- Closes the outer end of a short box arm that carries a service crane, and holds a step for the operator.
- Datum: the middle of the arm's end. The arm is a steel tube, 260 wide and 200 high, with 10 mm walls.
- The crane's post stands on top of the arm, 10 short of its end.
- The step's upright is 80 high and lies against this part, from 10 to 90 above the datum. The step reaches 150 outward.
- Load: one person, 1.5 kN, at the step's outer edge.
- Rain must not get into the tube.
- 40 a year.

The cap has to seal the tube and take the step's pull. It is a flat plate of S355, laser cut.

A person on the step's edge makes 1.5 kN × 150 = 225 N·m. Over the 80 mm upright that is a force of 2.8 kN, and its lower end presses near the middle of the cap. Between the tube's upper and lower walls the plate spans 180. At 8 mm thick and 240 wide the stress is (2,800 × 180 / 4) / (240 × 8² / 6) = 49 MPa, low enough for daily climbing.

The plate is 280 wide, so 10 mm stand out at each side as a ledge for a fillet weld. In height it matches the tube's 200, and nothing sticks up beside the crane's post. That leaves no ledge for a fillet at top and bottom, though the upper seam takes the step's pull and the rain falls on it. So the upper and lower edges are ground 5 × 45° on the tube's side, as a groove for a butt weld. It covers half of the tube's 10 mm wall, and the plate still bears on the other half. The bevelled face goes against the tube, and the weld runs all round. Corners of 10 take off the sharp points.

The part in build123d (millimetres):

```python
"""Crane arm cap."""

import math
from build123d import *

CRANE_ARM_CAP_OUTLINE = (-140, 140, -100, 100, 10)
CRANE_ARM_CAP_T = 8
CRANE_ARM_CAP_BEVEL = 5  # for the butt welds at top and bottom, where the cap is flush with the tube


def outline(corners, mode=Mode.ADD):
    """A polygon; a corner (u, v, radius) is rounded."""
    edges, stops = [], []
    for before, corner, after in zip(corners[-1:] + corners[:-1], corners, corners[1:] + corners[:1]):
        here = Vector(*corner[:2])
        if len(corner) > 2 and corner[2]:
            back, on = (Vector(*before[:2]) - here).normalized(), (Vector(*after[:2]) - here).normalized()
            half = math.acos(back.dot(on)) / 2
            reach = corner[2] / math.tan(half)
            stops.append((here + back * reach, here + (back + on).normalized() * corner[2] * (1 / math.sin(half) - 1), here + on * reach))
        else:
            stops.append((here,))
    for stop, following in zip(stops, stops[1:] + stops[:1]):
        if len(stop) == 3:
            edges.append(Edge.make_three_point_arc(*stop))
        if (following[0] - stop[-1]).length > 1e-6:
            edges.append(Edge.make_line(stop[-1], following[0]))
    face = Face(Wire(edges))
    add(face if face.normal_at().Z > 0 else -face, mode=mode)


def rect(u0, u1, v0, v1, radius=0, mode=Mode.ADD):
    outline([(u0, v0, radius), (u1, v0, radius), (u1, v1, radius), (u0, v1, radius)], mode)


with BuildPart() as part:
    with BuildSketch(Plane.XZ):
        rect(*CRANE_ARM_CAP_OUTLINE)
    extrude(amount=CRANE_ARM_CAP_T)
    half_width, half_height, bevel = CRANE_ARM_CAP_OUTLINE[1], CRANE_ARM_CAP_OUTLINE[3], CRANE_ARM_CAP_BEVEL
    with BuildSketch(Plane.YZ):  # bevels on the tube's side
        for side in (-1, 1):
            outline([(-2 * bevel, side * (half_height + bevel)), (bevel, side * (half_height - 2 * bevel)), (bevel, side * (half_height + bevel))])
    extrude(amount=half_width, both=True, mode=Mode.SUBTRACT)

result = part.part
```
